The inner end of an actuator's steel push rod has to be steered along an aluminium barrel, so that side loads don't reach the ball screw. Design the piece that slides.

Rod head: a seat 60.05 in diameter and 12 long, ending at a rim of 63. The piece goes on from the open end and must not move afterwards.

Barrel: a plain 64 mm bore, greased at assembly and not reached again without opening the actuator.

Motion: up to 82 mm of travel at 250 mm/s, back and forth for every weld.

Side load: up to 1 kN, from the actuator's own weight on a moving robot.

Need: 200 a year.

Steel sliding on the aluminium barrel would score it, so the rod head gets a ring of phosphor bronze, turned from tube and parted off.

It fills the whole 12 mm seat and is pressed on against the rim: its bore is 60.00 on a seat of 60.05. The outside is 63.85, which leaves 0.15 in the barrel for grease and for the slight growth from pressing. It also stands 0.4 above the 63 mm rim, so bronze touches first.

Chamfers of 0.5 at the ends help it onto the seat and keep its edges from scraping off the grease. The 11 mm between them carry 1 kN at 1,000 / (63.85 x 11) = 1.4 MPa, which is light for greased bronze.

CAD program (CadQuery, mm):

```python
"""Guide ring."""

import cadquery as cq

LEAD_IN = 0.5

BARREL_D = 64
RING_D = 60
RING_L = 12

result = (
    cq.Workplane("XY")
    .circle((BARREL_D - 0.15) / 2)
    .circle(RING_D / 2)
    .extrude(RING_L)
    .edges("%CIRCLE")
    .chamfer(LEAD_IN)
)
```
